A tool chest weighing 375 N when full is lifted by a bare, often oily hand on a handle that folds 88 degrees either way onto the flat lid; this is the part that the hand holds, 20,000 a year. Its core is an 8 mm steel rod whose inward-pointing ends pivot on a line 8.2 mm above the lid: from that line the rod rises at 70.5 mm either side of the centre, leans in to 66 mm at 20 mm up and 45 mm at 39.5 mm up, and runs straight across. The pivots sit in saddles whose mouths are 61 mm from the centre and which would let the rod drop 4 mm when nobody lifts, so this part must also keep it up; 30 mm is wanted for the fingers at the middle.

The rod carries the load, so the grip can be soft: TPE, moulded straight over the rod. The mould holds the rod by its bare pivot ends and parts in the handle's middle plane, so every section is a plain oval.

At the centre the oval is 18 mm thick and 24 mm deep, which puts 5 mm of TPE beside the rod and more above and below. Its underside is 27 mm above the pivot line, 35 mm above the lid.

The legs start 61.8 mm from the centre, 0.8 mm outside the saddles. They run on into feet that end 7.8 mm below the pivot line, 0.4 mm above the lid, so the upright handle stands on them and the rod does not drop. The legs are 16 mm thick near the pivot, so the folded handle rests on its side in the same way.

The part in FreeCAD (millimetres):

```python
"""Handle grip."""

from math import hypot, sin, tan
import FreeCAD as App
import Part
from FreeCAD import Vector

ROD_D = 8
ROD_R = 9
ROD_PATH = [(42, 0), (70.5, 0), (66, 20), (45, 39.5)]
GRIP = [  # sections: inner edge, outer edge, thickness
    ((65.5, -7.8), (72, -7.8), 3.5), ((62.5, -6), (75.5, -6), 10.5), ((61.8, -1), (77, -1), 15.8), ((61.8, 6), (76.3, 8.5), 16),
    ((57.5, 17.5), (70.3, 23), 15.5), ((48, 27), (58.5, 37.5), 15.5), ((34, 30.5), (41, 48), 16.5), ((17, 28), (20, 50.5), 17.5), ((0, 27), (0, 51), 18)]


def edge(at, out, inside):
    """The place of an oval section: its centre is at the first point, y points along out, z along inside."""
    return App.Placement(at, App.Rotation(out.cross(inside), out, inside))


def both_sides(half):
    return half + [(-x, *rest) for x, *rest in reversed(half)]


def bent_wire(points, d, r):
    points = [Vector(*p) for p in points]
    edges = []
    start = points[0]
    for before, corner, after in zip(points, points[1:], points[2:]):
        u = (before - corner).normalize()
        v = (after - corner).normalize()
        half_angle = u.getAngle(v) / 2
        setback = r / tan(half_angle)
        bend_start = corner + u * setback
        bend_middle = corner + (u + v).normalize() * (r / sin(half_angle) - r)
        bend_end = corner + v * setback
        edges.append(Part.LineSegment(start, bend_start).toShape())
        edges.append(Part.Arc(bend_start, bend_middle, bend_end).toShape())
        start = bend_end
    edges.append(Part.LineSegment(start, points[-1]).toShape())
    path = Part.Wire(edges)
    profile = Part.Wire(Part.makeCircle(d / 2, points[0], points[1] - points[0]))
    return path.makePipeShell([profile], True, False, 1)


def make_handle_rod():
    return bent_wire([(x, 0, z) for x, z in both_sides(ROD_PATH)], ROD_D, ROD_R)


def grip_body():
    mirrored = [((-a, b), (-c, d), thick) for (a, b), (c, d), thick in reversed(GRIP[:-1])]
    circle = Part.Wire(Part.makeCircle(0.5))
    sections = []
    for (a, b), (c, d), thick in GRIP + mirrored:
        stretch = App.Matrix()
        stretch.scale(thick, hypot(c - a, d - b), 1)
        ellipse = circle.transformGeometry(stretch)
        ellipse.Placement = edge(Vector((a + c) / 2, 0, (b + d) / 2), Vector(c - a, 0, d - b), Vector(b - d, 0, c - a))
        sections.append(ellipse)
    return Part.makeLoft(sections, True, False, False, 8)


result = grip_body().cut(make_handle_rod())
Part.show(result)
```
